This piece clamps a soft web to a petal's frame and touches the catch: balls and shells of 45 to 80 mm. Two petals close on it from opposite sides.

Datum: the petal's hinge; u outward, v sideways, w toward the catch from the web's inner face. The frame has three ribs, 9 mm wide, one along v = 0 and two spread by 28°. Screws of 2.2 mm stand 5.5 mm out of the ribs at u 67, v 0 and u 63, v ±41. Holes 2.5 mm deep are at u 108, v 0 (2.7 mm wide) and u 93.9, v ±57.4 (3.4 mm wide). The web is 0.8 mm thick, with 4.2 and 2.6 mm holes at these places.

Fully closed, the hinge is 93 mm from the gripper's axis and the petal leans 33° inward. The catch rests on a palm with a 16 mm hole on that axis; the palm's face is then 54 mm ahead of the hinge. Grip force is up to 4 N. Underwater; 120 a year.

At u 104 the closed web is still 93 - 104 × sin 33° = 36 mm from the axis, so two bare ribs leave 72 mm there and can't press on a 45 mm ball. The backing needs a jaw that stands well inward.

It is a fan of three ribs, 7 × 3.2 mm, that follow the frame, joined by a 5 mm bar. Near the middle rib's tip a 3 mm stem carries a jaw 22 mm long and 16 mm wide, 16.5 mm proud of the rib. Its lips close to about 20 mm from the axis at mid-length. A 45 mm ball on the palm has its centre 54 + √(22.5² - 8²) = 75 mm ahead of the hinge. The closed lips would pass 93 × cos 33° - 75 × sin 33° - 20 = 17 mm from that centre, and the ball needs 21 mm, so it is gripped before the travel ends. The shallow V keeps a round catch from rolling out sideways.

Collars of 4 mm stop the clamp at 0.65 mm and limit the web's squeeze to 19%. Bosses under them make the screws' holes 5.45 mm deep. The last 1.8 mm of each screw is its point, so about 3.7 mm of full thread holds. Three 2.4 mm pegs hold the web near the tips.

Sintered PA12 makes fan and jaw in one piece.

The part in build123d (millimetres):

```python
"""Petal backing. u runs along -x, v along y and w along -z; z = 0 lies on the web's inner face."""

from functools import cache
from math import cos, radians, sin
from build123d import *

SMALL_PILOT = 1.7
COLLAR_D = 4  # round a clamping screw, it sets the squeeze of the silicone
PEG_D = 2.4
RIB_W = 9
RIB_L = 115
SIDE_RIB_L = 76
RIB_SPREAD = 28
SIDE_RIB_ROOT = (33, 25)
RIB_SCREW = 34
WEB_T = 0.8
BACKING_T, BACKING_BOSS_D, BACKING_BOSS_L = 3.2, 6, 4.8
WEB_GAP = WEB_T - 0.15
JAW_H, JAW_W, JAW_L, JAW_V, JAW_T, JAW_FROM = 16.5, 16, 22, 4, 3, 74  # on the inside of the middle rib
SUB = Mode.SUBTRACT
LOW = (Align.CENTER, Align.CENTER, Align.MIN)


def polar(r, angle):
    return r * cos(radians(angle)), r * sin(radians(angle))


def boss(d, start, end, mode=Mode.ADD):
    """A cylinder from point to point."""
    way = Vector(end) - Vector(start)
    with Locations(Plane(origin=start, z_dir=way)):
        Cylinder(d / 2, way.length, align=LOW, mode=mode)


def hole(d, start, end, lead=0):
    """A hole from point to point, with a lead-in chamfer at its start."""
    boss(d, start, end, SUB)
    if lead:
        with Locations(Plane(origin=start, z_dir=Vector(end) - Vector(start))):
            Cone(d / 2 + lead, d / 2, lead, align=LOW, mode=SUB)


def across(x):
    return Plane.YZ.offset(x)


def rib_line(s, at):
    """The point that far from the root of the middle rib (0) or a side rib (-1, 1); the petal points to -x."""
    du, dy = polar(at, s * RIB_SPREAD)
    return -SIDE_RIB_ROOT[0] - du, s * SIDE_RIB_ROOT[1] + dy


RIB_ENDS = {-1: SIDE_RIB_L, 0: RIB_L - SIDE_RIB_ROOT[0], 1: SIDE_RIB_L}
RIB_SCREWS = [rib_line(s, RIB_SCREW) for s in RIB_ENDS]
RIB_PEGS = [rib_line(s, end - 7) for s, end in RIB_ENDS.items()]


@cache
def ribs(start, width):
    with BuildSketch() as fan:
        for s, end in RIB_ENDS.items():
            with Locations(Location(rib_line(s, (start + end) / 2), -s * RIB_SPREAD)):
                RectangleRounded(end - start, width, 2)
    return fan.sketch


with BuildPart() as backing:
    with BuildSketch():
        add(ribs(9, RIB_W - 2))
        with Locations((rib_line(0, 13)[0], 0)):
            Rectangle(5, 2 * rib_line(1, 13)[1])
    extrude(amount=-BACKING_T)
    with BuildSketch(Plane((0, 0, -BACKING_T), (1, 0, 0), (0, -1, 0))):  # the jaw's stem
        Polygon((2 - RIB_L, 0), (2 - RIB_L, JAW_V - JAW_H), (JAW_L - RIB_L, JAW_V - JAW_H), (-JAW_FROM, 0), align=None)
    extrude(amount=JAW_T / 2, both=True)
    with BuildSketch(across(-RIB_L).shift_origin((-RIB_L, 0, -BACKING_T - JAW_H))) as vee:
        Polygon((0, JAW_V), (JAW_W / 2, -0.5), (JAW_W / 2, JAW_T - 0.5), (0, JAW_V + JAW_T), (-JAW_W / 2, JAW_T - 0.5), (-JAW_W / 2, -0.5), align=None)
        fillet(vee.vertices().group_by(Axis.Y)[0], 0.7)
    extrude(amount=JAW_L)
    for x, y in RIB_SCREWS:
        boss(COLLAR_D, (x, y, 0), (x, y, WEB_GAP))
        boss(BACKING_BOSS_D, (x, y, 0), (x, y, -BACKING_BOSS_L))
        hole(SMALL_PILOT, (x, y, WEB_GAP), (x, y, -BACKING_BOSS_L))
    for x, y in RIB_PEGS:
        boss(PEG_D, (x, y, 0), (x, y, WEB_GAP + 2))

result = backing.part
```
